- Carries 63 A continuously from a fuse link's lower cap to a wire terminal, in an indoor fuse disconnector opened only off load.
- Datum: depth from the housing's back, height from its foot.
- Cap: 14.3 mm diameter, 12 mm long. Its end centre is at depth 28.2, height 20.4; its axis leans forward 12 degrees. It swings in downwards and forwards about a hub at depth 43.5, height 32.5. Behind it, the carrier sweeps a 27 mm radius.
- Room at the cap: heights 19.8 to 27.7. A separate steel spring, 20 mm between its arms, is to press each side with about 20 N. Its arms are 0.6 mm thick, 6.5 mm high and about 15 mm long; as drawn, they reach only 0.2 mm into the jaws' outer faces.
- Housing slots, 15.4 mm wide: one 1.6 mm high at height 16.2, depth 21 to 23; one 1.5 mm deep at depth 28.9, height 12.8 to 14.3.
- Terminal: an M5 screw pushes back with 2,500 N at depth 29.5, height 8, with the wire behind. Its cage is 10.6 mm wide inside, heights 3.5 to 12.5.
- 150,000 a year.

At 63 A every joint makes heat, so jaws, strap and terminal tail are one piece. It is stamped from 1.2 mm copper, bent with 1 mm inner radii and silver plated to keep the contact faces good.

- **Section:** the strap is 15 mm wide, just within the flat between the bends of the two arms. It carries 63/(15 x 1.2) = 3.5 A/mm2. Each jaw is 7.5 mm high, so the pair has the same section.
- **Jaws:** the cap arrives from behind. The arms start 17.2 mm apart there and close to 14.3 mm just behind the link's axis, so the cap drops in and then wipes forward into the grip. These bends lean 12 degrees with the link. The steel spring is there to keep up the force that warm copper would lose, but as drawn it is too weak: even with rigid roots, its arms give only 3 x 190,000 x 0.117 x 0.2/15^3 = 4 N a side, not 20 N. Before the parts are made, the spring's free arms must be bent further in, to reach at least 1 mm into each jaw, and up to about 3 mm as its back bends too; set the bend by measuring 20 N on a sample.
- **Web:** its front face is 27.2 mm behind the hub, outside the carrier's sweep.
- **Tail:** it narrows to 9 mm only to enter the cage, where the wire lies against it. The screw squeezes it flat on the wire, so it needs no thread.

The model, in build123d:

```python
"""Lower clip."""

from build123d import *

SIDE = Plane((0, 0, 0), x_dir=(0, -1, 0), z_dir=(-1, 0, 0))
PLAN = Plane((0, 0, 0), x_dir=(0, -1, 0), z_dir=(0, 0, 1))
LEFT, RIGHT = -1, 1
DRAFT = 0.55
PITCH = 27
HALF = PITCH / 2
FRONT = 49.5
CAP_FRONT = 38.5
HUB = (43.5, 32.5)
LEAN = 12
FUSE_D = 14.3
FUSE_AXIS, FUSE_FLOOR = -12.5, -15
TERMINALS = [(CAP_FRONT, 97), (FRONT, 8)]
SCREW_L = 13
HEAD_H = 3
HEAD_SUNK = 4
TAIL_FRONT = HEAD_SUNK + HEAD_H + SCREW_L
CLIP_T = 1.2
CLIP_R = 1
TAIL_W = 9
STRAP_W = 15
CAGE_H = 9
POCKET = CAGE_H / 2 + 0.3
LOWER_JAW = (20, 27.5)
LOWER_BACK = 15.7
LOWER_TIP = 32
UPPER_TAIL, LOWER_TAIL = (face - TAIL_FRONT - CLIP_T / 2 for face, _ in TERMINALS)
LOWER_END = TERMINALS[1][1] - CAGE_H / 2
LOWER_NECK = TERMINALS[1][1] + POCKET
LOWER_RUN = 16.2
ARM_X = 9.2
JAW_X = (FUSE_D + CLIP_T) / 2
LOWER_LINE = [(-26, ARM_X), (FUSE_AXIS - 4.4, ARM_X), (FUSE_AXIS - 0.8, JAW_X), (-5, JAW_X)]
LOWER_STRAP = [(LOWER_BACK, LOWER_JAW[0]), (LOWER_BACK, LOWER_RUN), (LOWER_TAIL, LOWER_RUN), (LOWER_TAIL, LOWER_END)]


def shape(*points):
    """A polygon with its corners rounded."""
    with BuildSketch() as s:
        Polygon(*[p[:2] for p in points], align=None)
        for p in points:
            if len(p) == 3:
                fillet(s.vertices().sort_by_distance((*p[:2], 0))[0], p[2])
    return s.sketch


def rect(a0, b0, a1, b1, *radius):
    return shape((a0, b0, *radius), (a1, b0, *radius), (a1, b1, *radius), (a0, b1, *radius))


def mirrored(half):
    """A plan's points on both sides of x = 0."""
    return [(p[0], -p[1], *p[2:]) for p in half[::-1]] + list(half)


def strip(line, t, r):
    """The edge of a strip that is bent along its middle line, with the inner radius r."""
    points = [Vector(p) for p in line]
    ways = [(b - a).normalized() for a, b in zip(points, points[1:])]
    sides = {LEFT: [], RIGHT: []}
    for p, a, b in zip(points, ways[:1] + ways, ways + ways[-1:]):
        mitre, turn = Vector(0, 0, 1).cross(a + b) / (1 + a.dot(b)), a.cross(b).Z
        for side, row in sides.items():
            q = p + mitre * side * t / 2
            row.append((q.X, q.Y, r if turn * side > 0 else r + t) if abs(turn) > 1e-6 else (q.X, q.Y))
    return shape(*sides[LEFT], *sides[RIGHT][::-1])


def prism(sketch, plane, start, end, true_at=None):
    """An extrusion; with true_at it has its size there and is drafted, narrowing toward its end."""
    way = plane.z_dir * (end - start)
    solid = Solid.extrude(plane.offset(start) * sketch.face(), way)
    if true_at is None:
        return solid
    walls = [f for f in solid.faces() if abs(f.normal_at().dot(plane.z_dir)) < 0.5]
    return solid.draft(walls, Plane(plane.offset(true_at).origin, z_dir=way), DRAFT)


def across(profile, x0, x1, true_at=None):
    """A side profile extruded from x0 to x1."""
    return prism(profile, SIDE, -x0, -x1, None if true_at is None else -true_at)


def strap(line, neck):
    """A clip's strap, which narrows to the tail where it enters the cage."""
    tail, end = line[-1]
    with BuildPart() as p:
        with BuildSketch(SIDE):
            add(strip(line, CLIP_T, CLIP_R))
        extrude(amount=STRAP_W / 2, both=True)
        with BuildSketch(Plane.XZ.offset(tail)), Locations([(side * (TAIL_W + STRAP_W) / 2, end) for side in (LEFT, RIGHT)]):
            RectangleRounded(STRAP_W, 2 * abs(end - neck), 0.6)
        extrude(amount=CLIP_T, both=True, mode=Mode.SUBTRACT)
    return p.part


(low, high), arm = LOWER_JAW, LOWER_BACK + 5
with BuildPart() as p:
    add(Pos(0, -HUB[0], HUB[1]) * Rot(LEAN, 0, 0) * prism(strip(LOWER_LINE, CLIP_T, CLIP_R), PLAN, 2 * FUSE_FLOOR, 0))
    add(across(rect(arm, low, LOWER_TIP, high), -HALF, HALF), mode=Mode.INTERSECT)
    mirror(about=Plane.YZ)
    add(prism(strip(mirrored([(LOWER_BACK, ARM_X), (arm, ARM_X)]), CLIP_T, CLIP_R), PLAN, low, high))
    add(strap(LOWER_STRAP, LOWER_NECK))

result = p.part
```
